The last support for a submarine model's plastic shell, just behind its blunt nose. It works flooded, in fresh water.

Positions are x from station 0 and heights from the shaft line:

- The shell is held by six M6 screws whose heads lie on the skin at x 3845. On each side they are at heights 57 and 23 mm, and 8° from the keel.
- There the hull's radius is 177 mm about a centre 10 mm below the shaft line. The screws stand square to the skin, so they lean 13 to 20° aft as they go in. The shell's plugs bear 16 mm under the skin.
- Three rods come from aft and end at x 3828, with M8 threads. They lie 140 mm from the shaft line, at both sides and below.
- A sensor cable from the nose, with its 12 mm plug, passes through.

Make two a year.

The leaning screws decide where the plate goes. Sixteen millimetres under the skin they have already moved 4 to 5.5 mm aft, and 12 mm of thread takes them another 3 to 4 mm. I therefore centre a 20 mm plate at x 3838, not 3845, and the threads stay near the middle of its edge. This also puts its aft face on the rods' ends.

It is laser-cut from aluminium, then its rim is bevelled to the hull and drilled, and it is anodised. The rim's radius is about 162 mm at mid-thickness.

Nothing is fastened above the upper screws at 57 mm, so I cut the disc off at 75 mm. An opening 220 by 150 mm passes water and the sensor's cable. It leaves about 50 mm of plate at the sides, where two of the three 9 mm rod holes lie, and a 35 mm bridge across the top that closes the ring.

The model, in build123d:

```python
"""Bow frame. The origin is on the shaft line at x 3838, mid-thickness; Z points forward, Y up and X to port."""

import math
from build123d import *

HULL_R = 250
STERN_X, STERN_R = 50, 26
RUN_X, RUN_POWER = 1500, 2.3
BOW_X, NOSE_X, BOW_POWERS = 2950, 3995, (2.7, 3.1)
DROOP, DROOP_POWER = 36, 8
CASING_H = 54
CASING_RISES, CASING_FALLS = (650, 1850), (4000, 2350)
CASING_SHAPE = (1, 1.05, 0.95, 0.55, 0.27, 0.1, 0.02)  # share of its height, every 10 degrees from the top
SEAM_Z = 40
SEAM_SCREW_OFF = 17
KEEL_SCREW_ANGLE = 172
FRAME_PITCH, FRAME_T = 460, 20
FRAME_X = [625 + k * FRAME_PITCH for k in range(8)]
SHELL_SCREW = 6
SHELL_TAP = 12
LAND = 16
HORN_Z = 75
BOW_FRAME_X = 3838
STRINGER_ANGLES = (90, 180, 270)
STRINGER_INNER_R = 140
CLEARANCE = {2: 2.4, 2.5: 2.9, 3: 3.4, 4: 4.5, 5: 5.5, 6: 6.6, 8: 9, 10: 11}
UP = (Align.CENTER, Align.CENTER, Align.MIN)
DOWN = (Align.CENTER, Align.CENTER, Align.MAX)


def polar(r, angle):
    return r * math.sin(math.radians(angle)), r * math.cos(math.radians(angle))


def holes(d, spots, z0, z1):
    """Holes along Z between two heights, in the part being built."""
    with Locations(*[(x, y, min(z0, z1)) for x, y in spots]):
        Cylinder(d / 2, abs(z1 - z0), align=UP, mode=Mode.SUBTRACT)


def bore(d, depth, *mouths, above=0):
    """Holes that go down from the planes given, in the part being built."""
    with Locations(*[mouth.location * Location((0, 0, above), (0, 0, 35)) for mouth in mouths]):
        Cylinder(d / 2, depth + above, align=DOWN, mode=Mode.SUBTRACT)


def lines(x):
    """Radius, height of the centre and height of the casing at x."""
    bow, run = max(x - BOW_X, 0) / (NOSE_X - BOW_X), max(RUN_X - x, 0) / (RUN_X - STERN_X)
    ease = lambda a, b: (1 - math.cos(math.pi * min(max((x - a) / (b - a), 0), 1))) / 2
    radius = HULL_R * (1 - bow ** BOW_POWERS[0]) ** (1 / BOW_POWERS[1]) - (HULL_R - STERN_R) * run**RUN_POWER
    return radius, -DROOP * bow**DROOP_POWER, CASING_H * ease(*CASING_RISES) * ease(*CASING_FALLS)


def skin(x, angle):
    radius, centre, casing = lines(x)
    k, t = divmod(abs((angle + 180) % 360 - 180) / 10, 1)
    a, b, c, d = (CASING_SHAPE[1], *CASING_SHAPE, *[0] * 14)[int(k):int(k) + 4]
    share = b + t * (c - a + t * (2 * a - 5 * b + 4 * c - d + t * (3 * (b - c) + d - a))) / 2
    y, z = polar(radius + casing * share, angle)
    return Vector(x, y, centre + z)


def on_hull(x, angle, depth=0):
    """The plane that touches the hull there, sunk by depth."""
    along = skin(x + 0.01, angle) - skin(x - 0.01, angle)
    out = along.cross(skin(x, angle + 0.5) - skin(x, angle - 0.5)).normalized()
    return Plane(skin(x, angle) - out * depth, x_dir=along, z_dir=out)


def inside(x):
    """Radius and centre height of a frame's rim at x."""
    edges = []
    for side in (1, -1):
        height = lambda at: lines(at)[1] + side * lines(at)[0]
        edges.append(height(x) - side * LAND * math.hypot(1, height(x + 0.5) - height(x - 0.5)))
    return (edges[0] - edges[1]) / 2, (edges[0] + edges[1]) / 2


def shell_screws(x, side):
    """Where the shell is screwed to the frame at x: above the seam, below it, and by the keel."""
    radius, centre, _ = lines(x)
    angles = [math.degrees(math.acos((SEAM_Z + off - centre) / radius)) for off in (SEAM_SCREW_OFF, -SEAM_SCREW_OFF)]
    return [on_hull(x, side * angle) for angle in (*angles, KEEL_SCREW_ANGLE)]


def across(x, y=0, z=0, turn=0):
    """A place on the hull's lines with Z forward and Y up, turned about Z."""
    return Plane((x, y, z), x_dir=(0, 1, 0), z_dir=(1, 0, 0)).location * Rot(0, 0, turn)


def rim_holes(x, middle):
    """Mouths of the shell screws' holes, in the coordinates of the frame whose middle lies there."""
    return [Plane(across(middle).inverse() * seat.offset(-LAND).location) for side in (-1, 1) for seat in shell_screws(x, side)]


def stringer_spots(r):
    return [polar(r, angle) for angle in STRINGER_ANGLES]


def frame_disc(x, middle):
    """A plate whose rim is bevelled to the shell and tapped for its screws."""
    with BuildPart() as part:
        for off in (-FRAME_T / 2, FRAME_T / 2):
            radius, centre = inside(middle + off)
            with BuildSketch(Plane((0, centre, off))):
                Circle(radius)
        loft()
        bore(SHELL_SCREW, SHELL_TAP, *rim_holes(x, middle), above=1)
    return part.part


with BuildPart() as part:
    add(frame_disc(FRAME_X[7], BOW_FRAME_X))
    split(bisect_by=Plane.XZ.offset(-HORN_Z))
    with BuildSketch():
        with Locations((0, -35)):
            RectangleRounded(220, 150, 60)
    extrude(amount=FRAME_T, both=True, mode=Mode.SUBTRACT)
    holes(CLEARANCE[8], stringer_spots(STRINGER_INNER_R), -FRAME_T, FRAME_T)

result = part.part
```
